This lid closes a robot's round base and carries a turning shell. Base axis; z = 0 at the pan's rim; mm.
- Pan: rim radius 77.9, wall 2.2. Posts for 2.9 screws at (±30, -60), (±55, 38), tops z -13; ribs at y ±26.5, same tops; walls that carry on from the wheels' gear cases at x ±59, y 15.6 to 27.4, tops z -18.3.
- Bearing 25 x 37 x 7 from z 5.5, inner ring to 28.8. Inside, a slip ring: body 12.5, flange 24 x 1.5, flush on top, 2.2 screws at radius 9.3, 90/210/330°.
- Gearbox from z 0 down, x -38 to 15, y 30.15 to 60.15, with ears at y 45.15 out to x -46.5 and 23.5: bush 10 at (0, 45.15), boss 5.8 at (-15.6, 45.15), 2.2 screws at (11.5, 56.65), (-34.5, 33.65).
- 2.2 screws for boards: (±33, -48), (±33, 18), face z -8.4; (±8, -62), face z -4, 8 mm sight upward between.
- Wheel gear cases: tops z -18.1, x ±42 to ±59, y -38 to 15; loose leads stay off the wheels outside, which span x ±60.5 to ±69.5, y ±24, tops z -9.
- Beyond radius 16, stay below z 3.2.
- 100 N on the bearing; 20,000 a year.

The load enters at the middle and leaves at the wheels, so the lid is a beam as much as a cover. I mould it in ABS: a 2.5 mm plate with nine ribs 6 mm deep, which taper from 3.4 mm at the hub, where bending is greatest, to 1.6 mm at the rim.

A hollow spigot fills the bearing's bore. Its shoulder has a radius of 14 mm, so it touches only the inner ring. The slip ring hangs in a web at the spigot's top, with three screw bosses below.

Two hoods, 2 mm thick, reach down to the gear cases. They pass the wheels' load straight into the lid and wall the wheels off from the leads. A lip 3 mm deep guides the lid into the pan with 0.4 mm of play a side; the four pan screws, with 0.15 mm a side in their 3.2 mm holes, then centre it. Holes for the gearbox's bush and boss set its position, so its two screws only clamp.

The model, in build123d:

```python
"""Base lid, modelled at its height above the floor: the pan's rim, z = 0 in the brief, is at z = 57 here."""

import math
from build123d import *

WALL, THIN, RIB = 2.5, 2, 1.4  # outer walls, inner walls, ribs
DRAFT, SKIN_DRAFT = 0.55, 1
PLAY = 0.2  # between mouldings
BOARD = 1.6
BIG = dict(boss=6.2, pilot=2.3, clear=3.2, well=6.4)  # for 2.9 thread-forming screws
SMALL = dict(boss=5, pilot=1.75, pilot_pc=1.9, clear=2.4)  # for 2.2 thread-forming screws; polycarbonate cracks round a tighter pilot
DECK_Z = 69.5
STEADY_R = 62
BASE_R, BASE_Z, PAN_WALL, LID_Z = 77, 6, 2.2, 57
LID_TOP = LID_Z + WALL
WHEEL_R = 24
TRACK = 130
WELL_RIB_Y = 26.5
HOME_SENSOR_AT = (0, -STEADY_R)
SENSOR_SCREW = 8
SENSOR_WINDOW = 8
SENSOR_STANDOFF = 4
FLOOR_SCREW = 9.3
PAN_SCREWS, PAN_WELL_Z = [(30, -60), (-30, -60), (55, 38), (-55, 38)], 44
LID_RIB, LID_RIB_DEEP, LID_RIB_BEARINGS = (3.4, 1.6), 6, (0, 30, 58, 150, 180, 210, 255, 285, 330)  # they leave room for the turntable's gearbox
MAIN_BOARD_Z = 47
MAIN_BOARD_SCREWS = [(x, y) for x in (33, -33) for y in (-48, 18)]
MODULE = 0.6
PINION_TEETH = 12
WHEEL_TEETH = 40
CENTRES = MODULE * (PINION_TEETH + WHEEL_TEETH) / 2
PIN_D = 3
CASE_X = (-15, 38)
CASE_Y = 15
CASE_ROUND = 3.5
CASE_TOP = 19
CASE_SCREWS = [(x, y) for x in (CASE_X[0] + CASE_ROUND, CASE_X[1] - CASE_ROUND) for y in (CASE_Y - CASE_ROUND, CASE_ROUND - CASE_Y)]
MOUNT_SCREWS = [CASE_SCREWS[1], CASE_SCREWS[2]]
BUSH_D = 10
TYRE_Z = 25  # the tyre's middle plane
GEARBOX_X = TRACK / 2 - TYRE_Z
TURN_MODULE, TURN_TEETH, TURN_PINION_TEETH = 1, 66, 24
TURN_CENTRES = TURN_MODULE * (TURN_TEETH + TURN_PINION_TEETH) / 2 + 0.15  # polyamide swells
BEARING_BORE = 25
BEARING_WIDE = 7
BEARING_Z = DECK_Z - BEARING_WIDE
SLIP_D = 12.5
SLIP_FLANGE_THICK = 1.5
SLIP_SCREW_R = 9.3


def lean(height, draft=DRAFT):
    return abs(height) * math.tan(math.radians(draft))


def polar(radius, bearing):
    return radius * math.cos(math.radians(bearing)), radius * math.sin(math.radians(bearing))


def turned(*points):
    """A body of revolution about z through points (r, z) or (r, z, corner radius)."""
    with BuildPart() as body:
        with BuildSketch(Plane.XZ) as section:
            Polygon(*[point[:2] for point in points], align=None)
            for r, z, corner in (point for point in points if len(point) == 3):
                fillet(section.vertices().sort_by_distance((r, z, 0))[0], corner)
        revolve(axis=Axis.Z)
    return body.part


def peg(d, root, tip, draft=DRAFT):
    """A round boss or core pin, d across at its root, with draft toward its tip."""
    return turned((0, root), (d / 2, root), (d / 2 - lean(tip - root, draft), tip), (0, tip))


def pin(d, z0, z1):
    return peg(d, z0, z1, 0)


def pilot(d, mouth, end, chamfer=0.3, draft=DRAFT):
    """A cored hole, d across behind the lead-in at its mouth."""
    way = math.copysign(chamfer, end - mouth)
    return turned((0, mouth), (d / 2 + chamfer, mouth), (d / 2, mouth + way), (d / 2 - lean(end - mouth, draft), end), (0, end))


def drawn(sketch, root, tip, draft=DRAFT):
    """A sketch extruded from the height root to the height tip, with draft."""
    face = Pos(0, 0, root) * sketch.face()
    with BuildPart() as body:
        extrude(face if tip > root else -face, abs(tip - root), taper=draft)
    return body.part


def block(x, y, root, tip, corner=0, draft=DRAFT):
    """A rib, pad or pocket: x and y are its width about the origin, or (from, to)."""
    (x0, x1), (y0, y1) = (v if isinstance(v, tuple) else (-v / 2, v / 2) for v in (x, y))
    with BuildSketch() as outline:
        with Locations(((x0 + x1) / 2, (y0 + y1) / 2)):
            Rectangle(x1 - x0, y1 - y0)
        if corner:
            fillet(outline.vertices(), corner)
    return drawn(outline.sketch, root, tip, draft)


def turns(*bearings):
    return [Rot(0, 0, bearing) for bearing in bearings]


SLIP_SCREWS = [polar(SLIP_SCREW_R, bearing) for bearing in (90, 210, 330)]
SENSOR_SCREWS, FLOOR_SCREWS = ([(x, 0), (-x, 0)] for x in (SENSOR_SCREW, FLOOR_SCREW))
PAN_TOP_R = BASE_R + lean(LID_Z - BASE_Z, SKIN_DRAFT)
HOOD_X, HOOD_Z = GEARBOX_X + CASE_TOP - THIN / 2, WHEEL_R + CASE_Y - lean(CASE_TOP - 2 * THIN)
TURN_DRIVE = Pos(0, TURN_CENTRES, LID_Z - CASE_TOP) * Rot(0, 0, 180)
TURN_MOUNTS = [(-x, TURN_CENTRES - y) for x, y in MOUNT_SCREWS]
SPIGOT_TOP = DECK_Z - SLIP_FLANGE_THICK

seat, lip = BEARING_BORE / 2, PAN_TOP_R - PAN_WALL - 2 * PLAY
with BuildSketch() as rib:  # thickest at the hub, where a leaning child bends the lid most
    side = [(seat - 0.5, LID_RIB[0] / 2), (lip - 0.8, LID_RIB[1] / 2)]
    Polygon(*[(x, -y) for x, y in side], *side[::-1], align=None)
with BuildPart() as lid:
    # the plate with its lip, and the hollow spigot for the bearing, which runs on below as a hub for the ribs
    add(turned((SLIP_D / 2 + 0.15, SPIGOT_TOP), (seat - 0.5, SPIGOT_TOP), (seat - lean(SPIGOT_TOP - BEARING_Z), SPIGOT_TOP - 0.5), (seat, BEARING_Z),
               (seat + 1.5, BEARING_Z), (seat + 1.6, LID_TOP), (PAN_TOP_R - 0.05, LID_TOP, 1.5), (PAN_TOP_R, LID_Z), (lip, LID_Z), (lip - 0.1, LID_Z - 2.5), (lip - 0.5, LID_Z - 3), (lip - RIB, LID_Z - 3),
               (lip - RIB - 0.2, LID_Z), (seat + 1.6, LID_Z), (seat + 1.5, LID_Z - LID_RIB_DEEP), (seat - THIN + 0.5, LID_Z - LID_RIB_DEEP),
               (seat - THIN, SPIGOT_TOP - THIN), (SLIP_D / 2 + 0.15, SPIGOT_TOP - THIN)))
    with Locations(*turns(*LID_RIB_BEARINGS)):
        add(drawn(rib.sketch, LID_Z, LID_Z - LID_RIB_DEEP))
    with Locations(*SLIP_SCREWS):
        add(peg(SMALL["boss"], SPIGOT_TOP - THIN, LID_TOP + 1))
        add(pilot(SMALL["pilot"], SPIGOT_TOP, LID_TOP), mode=Mode.SUBTRACT)
    # hoods shut the wheel wells against loose leads, and stand on the gear cases, so that the wheels' load spares the lugs that screw the cases to the pan
    with Locations(*turns(0, 180)):
        with Locations((HOOD_X, 0)):
            add(block(THIN, 2 * WELL_RIB_Y + THIN, LID_Z, HOOD_Z))
        with Locations((0, WELL_RIB_Y), (0, -WELL_RIB_Y)):
            add(block((HOOD_X, 69.2), RIB + 0.3, LID_Z, PAN_WELL_Z + PLAY))
    with Locations(TURN_DRIVE * Pos(CENTRES, 0)):  # the gear pin's boss clocks the gearbox
        add(pin(PIN_D + 3, CASE_TOP, CASE_TOP + WALL), mode=Mode.SUBTRACT)
    with Locations((0, TURN_CENTRES)):
        add(pilot(BUSH_D + PLAY, LID_Z, LID_TOP, draft=0), mode=Mode.SUBTRACT)
    with Locations(*TURN_MOUNTS):
        add(pin(SMALL["clear"], LID_Z, LID_TOP), mode=Mode.SUBTRACT)
    with Locations(*PAN_SCREWS):
        add(peg(BIG["boss"] + 0.2, LID_Z, PAN_WELL_Z))
        add(pilot(BIG["pilot"], PAN_WELL_Z, LID_Z), mode=Mode.SUBTRACT)
    with Locations(*MAIN_BOARD_SCREWS):
        add(peg(SMALL["boss"], LID_Z, MAIN_BOARD_Z + BOARD))
        add(pilot(SMALL["pilot"], MAIN_BOARD_Z + BOARD, LID_Z), mode=Mode.SUBTRACT)
    with Locations(HOME_SENSOR_AT):
        add(block(SENSOR_WINDOW, SENSOR_WINDOW, LID_Z, LID_TOP, 0.5, 0), mode=Mode.SUBTRACT)
        with Locations(*SENSOR_SCREWS):
            add(peg(SMALL["boss"], LID_Z, LID_Z - SENSOR_STANDOFF))
            add(pilot(SMALL["pilot"], LID_Z - SENSOR_STANDOFF, LID_TOP - 1), mode=Mode.SUBTRACT)

result = lid.part
```
